Design the pad that touches the workpiece in a robot gripper. Two pads sit side by side on each finger, in a slot 10 mm wide and 2.5 mm deep, 25 mm apart. An M4 screw comes through the finger on the pad's axis and reaches 4 mm past the slot's floor. The gripping face must stand 8 mm above that floor. Each pad presses with up to 107 N on metal blocks that may be wet with coolant, and must keep them from slipping in any direction along the face. Yearly need: 2,000.

Slip in any direction calls for teeth that bite both ways. Crossed 90 degree grooves at 1.8 mm pitch leave 25 blunt pyramids, 0.7 mm high with 0.4 mm flats. At 107 N the flats press with about 27 MPa. They would wear if soft, so the pad is O1 tool steel. It is milled, its teeth are hardened and ground to one height, and it is plated against coolant.

The body is 9.9 mm square, 0.1 mm under the slot, whose walls stop it turning when the screw is tightened. The M4 thread is 5.1 mm deep for 4 mm of screw. Its drilling ends 1.1 mm below the grooves, so the face stays closed.

CAD program (CadQuery, mm):

```python
"""Serrated insert."""

import cadquery as cq

PITCH = {2.5: 0.45, 3: 0.5, 4: 0.7, 5: 0.8}  # ISO metric coarse threads
FINGER_THREAD = 4
INSERT = 10
INSERT_H = 8
INSERT_PLAY = 0.1
INSERT_R = 1
SERRATIONS, SERRATION_PITCH, SERRATION_DEPTH = 5, 1.8, 0.7
SERRATED = SERRATIONS * SERRATION_PITCH
INSERT_THREAD_DEPTH, INSERT_DRILL_DEPTH = 5.1, 6.2


def core(thread):
    return round(thread - PITCH[thread], 2)


body = (
    cq.Workplane("XY")
    .rect(INSERT - INSERT_PLAY, INSERT - INSERT_PLAY)
    .extrude(INSERT_H - SERRATION_DEPTH)
    .edges("|Z")
    .fillet(INSERT_R)
    .union(cq.Workplane("XY").box(SERRATED, SERRATED, INSERT_H, centered=(True, True, False)))
)

for plane in ("XZ", "YZ"):  # crossed 90 degree grooves leave pyramids
    grooves = (
        cq.Workplane(plane, origin=(0, 0, INSERT_H))
        .rarray(SERRATION_PITCH, 1, SERRATIONS + 1, 1)
        .polygon(4, 2 * SERRATION_DEPTH)
        .extrude(INSERT, both=True)
    )
    body = body.cut(grooves)

result = (
    body.faces("<Z")
    .workplane(origin=(0, 0, 0))
    .cboreHole(core(FINGER_THREAD), FINGER_THREAD, INSERT_THREAD_DEPTH, INSERT_DRILL_DEPTH)
)
```
